- Half of an aileron's shell. A mirrored half closes it on the middle plane, and one such pair makes each aileron.
- Datum: hinge axis. x along it from the root, y toward the trailing edge, in mm.
- Length 1,205. Trailing edge at y 88 inside the skin, 89 outside. The two faces close on each other at 13.7° to carry on the wing's surfaces.
- Ahead of the hinge the shell must turn freely under the wing's edges, 20° up and 15° down.
- Four hinge arms come in from the front at x 30, 410, 795 and 1175. Each is 4 thick and ends in an eye of 15 diameter round the hinge.
- A 4 thick control horn passes through at x 70, from y 2 to 22 at the surface.
- Carbon cloth, 0.2 thick with its fibres at 45°, is laid in epoxy round the closed pair and its seams, and slit for arms and horn.
- Servo torque up to 6 N·m enters at the horn.
- Outdoors, in rain; 60 a year.

To turn under fixed edges, the nose must be round about the hinge. A 10.5 mm inside radius runs tangentially into the flat face, which then reaches the trailing edge at just half of 13.7°.

Each half is only 11.5 mm deep and has no undercut, so it is vacuum-formed in 1 mm polycarbonate and routed. The closed shell encloses about 1,100 mm². Twisted by 6 N·m, it sees 6,000 / (2 × 1,100 × 1) = 2.7 MPa. The hinge slots open it at the nose, and there the two faces, 79 mm long, pass the twist on by bending across 5 mm. At x 410 some 4 N·m are left. That puts 1.5 × 4,000 / 79² = 1 N/mm on the sheet at the slot's end, and bends it to 6 × 1 × 2.5 / 1² = 15 MPa. Polycarbonate yields near 60 MPa, so strength is no concern.

Stiffness is. Polycarbonate has a shear modulus of about 800 MPa, and the shell measures 210 mm round. With the air load spread evenly over the 1,135 mm beyond the horn, the bare shell's tip would turn by 6,000 × 1,135 × 210 / (8 × 1,100² × 800 × 1) = 0.185 rad, or 10.6°, over half of the aileron's travel. The carbon wrap prevents that. At about 25 GPa its 0.2 mm add 5,000 N/mm to the skin's 800, and the tip turns by about 1.5°. The aileron must not fly without it.

The hinge slots are 5 mm wide for 4 mm arms. They are open at the nose and run to 10 mm behind the hinge, 2.5 mm past the eye. The horn's slot is 4.2 mm wide, a close fit for bonding. It too is open at the nose, and runs to y 24.

The same skin serves both ailerons, on top of one and underneath the other.

The part in build123d (millimetres):

```python
"""Left aileron skin."""

import math
from functools import cache
from build123d import *

SEAM = 0.15
PLATE = 4  # thickness of hinge arms and horns
SKIN = 1
FLAP_RADIUS = 10.5
FLAP_CHORD = 88
HINGE_SLOT = 5
HORN_ROOT = 22
FLAPS = {  # length, horn, hinges
    "Aileron": (1205, 70, (30, 410, 795, 1175)),
    "Elevator": (674, 337, (40, 230, 444, 634)),
    "Rudder": (446, 118, (25, 235, 421)),
}


def tan(degrees):
    return math.tan(math.radians(degrees))


def heading(degrees):
    return math.cos(math.radians(degrees)), math.sin(math.radians(degrees))


def block(x0, x1, y0, y1, z0, z1):
    return Solid.make_box(abs(x1 - x0), abs(y1 - y0), abs(z1 - z0), Plane((min(x0, x1), min(y0, y1), min(z0, z1))))


def prism(face, half=1000):
    """The face, drawn out both ways along its normal."""
    way = face.normal_at() * half
    return Solid.extrude(face.translate(-way), way * 2)


def outline(corners):
    """A face from corners (x, y) or (x, y, radius)."""
    points = [Vector(*c[:2]) for c in corners]
    ends, edges = [], []
    for k, (corner, point) in enumerate(zip(corners, points)):
        back, ahead = (points[k - 1] - point).normalized(), (points[(k + 1) % len(points)] - point).normalized()
        run = corner[2] / tan(back.get_angle(ahead) / 2) if len(corner) > 2 else 0
        ends.append((point + back * run, point + ahead * run, -back))
    for k, (start, end, way) in enumerate(ends):
        edges += [Edge.make_line(ends[k - 1][1], start)] + ([Edge.make_tangent_arc(start, way, end)] if start != end else [])
    return facing_up(edges)


def facing_up(edges):
    face = Face(Wire(edges))
    return face if face.normal_at().Z > 0 else -face


def side_view(x=0):
    """Sketch in y and z."""
    return Plane((x, 0, 0), x_dir=(0, 1, 0), z_dir=(1, 0, 0))


FLAP_ANGLE = math.degrees(math.asin(FLAP_RADIUS / FLAP_CHORD))


def through(place, d, reach=15):
    """A drill's body, to both sides of a plane."""
    return Solid.make_cylinder(d / 2, 2 * reach, place.offset(-reach))


def rounded(x0, x1, y0, y1, radius):
    return outline([(x0, y0, radius), (x1, y0, radius), (x1, y1, radius), (x0, y1, radius)])


def slot(x, y, width, length):
    return rounded(x - width / 2, x + width / 2, y - length / 2, y + length / 2, width / 2 - 0.05)


def routed(blank, keep=None, waste=(), holes=()):
    """A formed blank, routed to its outline and drilled."""
    with BuildPart() as skin:
        add(blank)
        if keep:
            add(keep, mode=Mode.INTERSECT)
        if waste:
            add([prism(face) for face in waste], mode=Mode.SUBTRACT)
        if holes:
            add([through(place, d, 6 + d / 2) for place, d in holes], mode=Mode.SUBTRACT)
    return skin.part


def handed(part, side):
    return part if side > 0 else mirror(part, Plane.YZ)


def flap_edges(out):
    """One side of the control surfaces' section, round the hinge."""
    lean_cos, lean_sin = heading(FLAP_ANGLE)
    radius, lift = FLAP_RADIUS + out, Vector(lean_sin, lean_cos)
    tail = Vector(FLAP_CHORD, 0) + lift * out
    edges = [Edge.make_tangent_arc((-radius, 0), (0, 1), lift * radius), Edge.make_line(lift * radius, tail)]
    return edges + ([Edge.make_tangent_arc(tail, (lean_cos, -lean_sin), (FLAP_CHORD + out, 0))] if out > 0 else [])


def flap_waste(kind):
    _, horn, hinges = FLAPS[kind]
    return [slot(x, -6, HINGE_SLOT, 32) for x in hinges] + [slot(horn, 0, PLATE + 0.2, 2 * HORN_ROOT + PLATE)]


@cache
def make_flap_skin(kind, side=1):
    if side < 0:
        return handed(make_flap_skin(kind), side)
    inner, outer = flap_edges(0), flap_edges(SKIN)
    section = facing_up(inner + outer + [Edge.make_line(inner[0] @ 0, outer[0] @ 0), Edge.make_line(inner[-1] @ 1, outer[-1] @ 1)])
    return routed(Solid.extrude(side_view().location * section, (FLAPS[kind][0], 0, 0)), block(-10, 1300, -20, 100, SEAM / 2, 20), flap_waste(kind))


result = make_flap_skin('Aileron', 1)
```
